The earth contact of a 30 A twist-lock plug joins its socket to the earth wire. Datum: the plug's face and axis; "sideways" is positive in the locking direction.

**Socket:** 1.8 mm thick on a 25.4 mm circle; neck 5.8 wide up to 9.3 high; edge at -4.9 from 15 up; tip at 23.8. An inward flange, inner face 4.9 sideways, reaches in to radius 9.55 between 9.3 and 19.8 high. Detent hole 3.4, at 15.9 high and 0.3 sideways.

**Plastic body, entered from behind:** face slot 10.4 wide, 1.5 to 2.5 deep, with a way through face and pocket for the flange, out to 6.8 sideways; grooves for a flat tail 14.8 wide, centred 0.6 sideways, inner face at radius 12.5, from 6.5 to 20.9 deep.

**Terminal:** No. 10 screw, 13.7 deep, 0.6 sideways, head outside. A flat plate presses wire, 0.8 to 1.55 high, centred at -3.8. Screw force 2,340 N.

The blade bears 89 N along the axis and 79 N sideways. Yearly need: 200,000.

Tail and contact are one strip of C260 brass, 1.8 mm thick, so no joint between them can loosen. A progressive die first cuts the flange's edges free in the flat strip, because once bent it stands edge-on to the punch. The die then curves, bends, embosses and coins the strip, and trims the rest of the outline.

The blade widens to 10.2 mm to fill the face slot. Below, the 14.8 mm tail forms shoulders that stop in the grooves and take the pull. The flange is bent with a 1.5 mm inner radius, and the tip has coined lead-ins, 0.3 mm deep.

The clamping plate must lie level on thin wire and tilted on thick. Two dimples, 0.8 mm high, support it across the screw from the wire. On the thickest wire it tilts by 0.75 mm over 9 mm, nearly 5 degrees. So the half of the screw's seat on the wire's side is coined to a 5 degree slope, and screw and plate tilt together. The other half stays flat and carries the head on thin wire.

Holes are pierced after curving, to keep them round.

The part in FreeCAD (millimetres):

```python
"""Earth blade."""

import FreeCAD as App
import Part
from FreeCAD import Vector
from math import asin, cos, degrees, radians, sin

BLADE_R, BLADE_T = 12.7, 1.8
BLADE_IN, BLADE_OUT = BLADE_R - BLADE_T / 2, BLADE_R + BLADE_T / 2
LINE_H, EARTH_H, SHOULDER_H = 19.8, 23.8, 9.3  # earth makes first, by 4
NECK_W, HEAD_W = 5.8, 9.8
COIN, COIN_L = 0.3, 1.5  # lead-in, coined on both faces of the tip
EARTH_TAPER = 15  # height at which the head starts to narrow toward its neck
DETENT_D, DETENT_Y, DETENT_H = 3.4, 0.3, 15.9  # takes the dimple of the socket's contact
FLANGE_Y, FLANGE_X, FLANGE_BEND = 4.9, 8.2, 1.5  # the earth blade's key
FLANGE_ANGLE = degrees(asin((FLANGE_Y - FLANGE_BEND) / (BLADE_IN - FLANGE_BEND)))  # where it leaves the blade circle
STRIP_ARC, FLANGE_START = 50, 2  # the forming die's reach
PLUG_W, PLUG_Z = 10.2, -1
TAIL_X, TAIL_W, TAIL_TOP, TAIL_HOLE = 12.5, 14.8, -6.5, 5.2
TERMINAL_Y = 0.6
TERMINAL_Z = -13.7
HEEL_Y, HEEL_H, HEEL_D, HEEL_STEP = 4.5, 0.8, (5, 1.4), 8.4  # the plate's fulcrum; pressed, doubled 16 AWG stands about 0.8 high and 10 AWG 1.55
ROCKER_D, ROCKER_ANGLE = 10, 5  # the head's seat slopes on the wire's side, so that screw and plate rock as one over a thick wire
FACE_T = 2.5
POCKET_H = 21
PLAY = 0.2


def polar(r, angle, centre):
    return centre + Vector(r * cos(radians(angle)), r * sin(radians(angle)), 0)


def cylinder_along_x(d, length, base, angle=0):
    """A cylinder that starts at base and runs along X, turned about Z by the angle."""
    cylinder = Part.makeCylinder(d / 2, length)
    along_x = App.Rotation(Vector(0, 1, 0), Vector(0, 0, 1), Vector(1, 0, 0), "ZXY")
    cylinder.Placement = App.Placement(base, App.Rotation(Vector(0, 0, 1), angle) * along_x)
    return cylinder


def strip_section(z, flanged=False):
    """A band between two radii of the blade circle; on the earth blade it turns inward into the flange."""
    axis = Vector(0, 0, z)
    hub = BLADE_IN - FLANGE_BEND
    end = FLANGE_ANGLE if flanged else STRIP_ARC
    in_start, in_end = polar(BLADE_IN, -STRIP_ARC, axis), polar(BLADE_IN, end, axis)
    out_start, out_end = polar(BLADE_OUT, -STRIP_ARC, axis), polar(BLADE_OUT, end, axis)
    curves = [Part.Arc(in_start, polar(BLADE_IN, 0, axis), in_end)]
    if flanged:
        centre = polar(hub, end, axis)
        inner, outer = BLADE_IN - hub, BLADE_OUT - hub
        middle = (end + 90) / 2
        a = polar(inner, 90, centre)
        b = Vector(FLANGE_X, centre.y + inner, z)
        c = Vector(FLANGE_X, centre.y + outer, z)
        d = polar(outer, 90, centre)
        curves += [
            Part.Arc(in_end, polar(inner, middle, centre), a),
            Part.LineSegment(a, b),
            Part.LineSegment(b, c),
            Part.LineSegment(c, d),
            Part.Arc(d, polar(outer, middle, centre), out_end),
        ]
    else:
        curves.append(Part.LineSegment(in_end, out_end))
    curves += [
        Part.Arc(out_start, polar(BLADE_OUT, 0, axis), out_end),
        Part.LineSegment(out_start, in_start),
    ]
    return Part.Wire([curve.toShape() for curve in curves])


def blade_outline():
    """Seen from outside, as (y, z): tail, plug, neck, and a head whose square shoulder locks behind the socket's wall."""
    neck, plug, toe, tip = NECK_W / 2, PLUG_W / 2, HEAD_W / 2, FLANGE_Y - FLANGE_BEND + 0.4
    head = [(FLANGE_Y + 3, SHOULDER_H), (FLANGE_Y + 3, LINE_H), (tip, LINE_H), (tip, EARTH_H),
            (-toe, EARTH_H), (-toe, EARTH_TAPER), (-neck, SHOULDER_H)]
    left, right = ([(side * neck, PLUG_Z), (side * plug, PLUG_Z), (side * plug, TAIL_TOP),
                    *((TERMINAL_Y + side * TAIL_W / 2, z) for z in (TAIL_TOP, PLAY / 2 - POCKET_H))] for side in (-1, 1))
    return [*left, *reversed(right), (neck, SHOULDER_H), *head]


def formed_strip():
    """Curved down to the back of the face and flat at the tail, embossed and coined, before it is trimmed to its outline. Only the model trims the flange last; the die cuts its edges before the bend."""
    top = EARTH_H + 3
    half = TAIL_W / 2 + 3
    tail_section = Part.makePolygon([
        Vector(TAIL_X, -half, TAIL_TOP),
        Vector(TAIL_X, half, TAIL_TOP),
        Vector(TAIL_X + BLADE_T, half, TAIL_TOP),
        Vector(TAIL_X + BLADE_T, -half, TAIL_TOP),
        Vector(TAIL_X, -half, TAIL_TOP),
    ])
    strip = Part.makeLoft([strip_section(-FACE_T), tail_section], True, False)
    tail = Part.makeBox(BLADE_T, 2 * half, POCKET_H, Vector(TAIL_X, -half, TAIL_TOP - POCKET_H))
    band = Part.Face(strip_section(-FACE_T)).extrude(Vector(0, 0, FLANGE_START + FACE_T))
    flanged = Part.Face(strip_section(FLANGE_START, flanged=True)).extrude(Vector(0, 0, top - FLANGE_START))
    strip = strip.fuse(tail).fuse(band).fuse(flanged)

    # the heel's two dimples and their pits
    for z in (TERMINAL_Z - HEEL_STEP / 2, TERMINAL_Z + HEEL_STEP / 2):
        dimple, pit = (
            Part.makeCone(HEEL_D[0] / 2 - less, HEEL_D[1] / 2 - less, HEEL_H, Vector(x, HEEL_Y, z), Vector(-1, 0, 0))
            for x, less in ((TAIL_X, 0), (TAIL_X + BLADE_T, 0.1))
        )
        strip = strip.fuse(dimple).cut(pit)

    # the coined half of the head's seat
    seat = cylinder_along_x(ROCKER_D, BLADE_T, Vector(TAIL_X + BLADE_T, TERMINAL_Y, TERMINAL_Z), -ROCKER_ANGLE)
    strip = strip.cut(seat)

    for r, inward in ((BLADE_IN, COIN), (BLADE_OUT, -COIN)):
        ramp = [(r - inward, -2 * COIN_L), (r + inward, 0), (r + inward, 0.3), (r - inward, 0.3)]  # radius, and distance past the edge
        points = [Vector(radius, 0, EARTH_H + past) for radius, past in ramp]
        coin = Part.Face(Part.makePolygon(points + points[:1])).revolve(
            Vector(0, 0, 0), Vector(0, 0, 1), STRIP_ARC + FLANGE_ANGLE - 1
        )
        coin.rotate(Vector(0, 0, 0), Vector(0, 0, 1), -STRIP_ARC)
        strip = strip.cut(coin)
    return strip


def edges_along_x(shape):
    return [edge for edge in shape.Edges if edge.BoundBox.XLength > BLADE_R]


points = [Vector(0, y, z) for y, z in blade_outline()]
outline = Part.Face(Part.makePolygon(points + points[:1])).extrude(Vector(2 * BLADE_R, 0, 0))
bottom = PLAY / 2 - POCKET_H
corners = [
    edge for edge in edges_along_x(outline)
    if edge.CenterOfMass.z > EARTH_H - 0.01 or edge.CenterOfMass.z < bottom + 0.01
]
outline = outline.makeFillet(1, corners)
shoulder = [
    edge for edge in edges_along_x(outline)
    if edge.CenterOfMass.y > 0 and abs(edge.CenterOfMass.z - SHOULDER_H) < 0.01
]
outline = outline.makeFillet(0.4, shoulder)

blade = formed_strip().common(outline).removeSplitter()
for y, z, d in ((DETENT_Y, DETENT_H, DETENT_D), (TERMINAL_Y, TERMINAL_Z, TAIL_HOLE)):
    blade = blade.cut(cylinder_along_x(d, 2 * BLADE_R, Vector(0, y, z)))

result = blade
Part.show(result)
```
